Long pleated bellows cover the guides of a laser cutter, and their lower edges need a track so that they don't sag or swing inward. Datum: the bellows' outer side (x = 0, inward positive) and its lower edge (z = 0).

- Two end plates, with facing sides 1,116 mm apart, are the only supports.
- The pleats reach 13 mm inward from x = 0 and slide along the track at up to 40 m/min.
- A motor or its leads begin at x = 17.5; other leads pass below, their tops at z = -8.5.
- Each track carries about 0.4 kg of fabric.
- Sag under 1 mm.
- Metal dust is present.
- Four tracks per machine, 480 a year.

A flat strip of 1.52 mm sheet would sag by centimetres over 1,116 mm, so the track is an angle. Its level leg, 15.5 mm wide, carries the pleats. Its upright leg, 20 mm high, stops them from swinging inward and makes the strip stiff.

In 1.52 mm DC01 the angle weighs 0.44 kg. With the fabric it carries 8.2 N, spread out, and sags 5 x 8.2 x 1,116³ / (384 x 210,000 x 1,240) = 0.57 mm, counting that an angle also bends sideways.

The upright leg's face is at x = 14, which leaves the pleats 1 mm of play and the motor 2 mm. The level leg takes only 1.5 mm of the 8.5 mm below.

One fold along a laser-cut strip makes it. The ends are square and welded to the end plates, and the frame is then powder coated.

CAD program (FreeCAD, mm):

```python
"""Bellows guide."""

import math

import FreeCAD as App
import Part
from FreeCAD import Vector

SHEET = 1.52
Y_BELLOWS_END = 558
GUIDE_W, GUIDE_H = 15.5, 20  # the angles on which the skirts of the Y bellows run


def bend(x, z, r):
    """Quarter arc of the fold about (x, z), from its lowest point to its +x side."""
    d = r * math.sqrt(0.5)
    return Part.Arc(
        Vector(x, -Y_BELLOWS_END, z - r),
        Vector(x + d, -Y_BELLOWS_END, z - d),
        Vector(x + r, -Y_BELLOWS_END, z),
    ).toShape()


# The fold has an inner radius of one sheet thickness
bend_x, bend_z = GUIDE_W - 2 * SHEET, SHEET
top = GUIDE_H - SHEET

outer = bend(bend_x, bend_z, 2 * SHEET)
inner = bend(bend_x, bend_z, SHEET)

flange = Part.makePolygon([
    Vector(bend_x, -Y_BELLOWS_END, 0),
    Vector(0, -Y_BELLOWS_END, 0),
    Vector(0, -Y_BELLOWS_END, -SHEET),
    Vector(bend_x, -Y_BELLOWS_END, -SHEET),
])
upright = Part.makePolygon([
    Vector(GUIDE_W, -Y_BELLOWS_END, bend_z),
    Vector(GUIDE_W, -Y_BELLOWS_END, top),
    Vector(GUIDE_W - SHEET, -Y_BELLOWS_END, top),
    Vector(GUIDE_W - SHEET, -Y_BELLOWS_END, bend_z),
])

section = Part.Wire(flange.Edges + [outer] + upright.Edges + [inner])
angle = Part.Face(section).extrude(Vector(0, 2 * Y_BELLOWS_END, 0))

result = angle
Part.show(result)
```
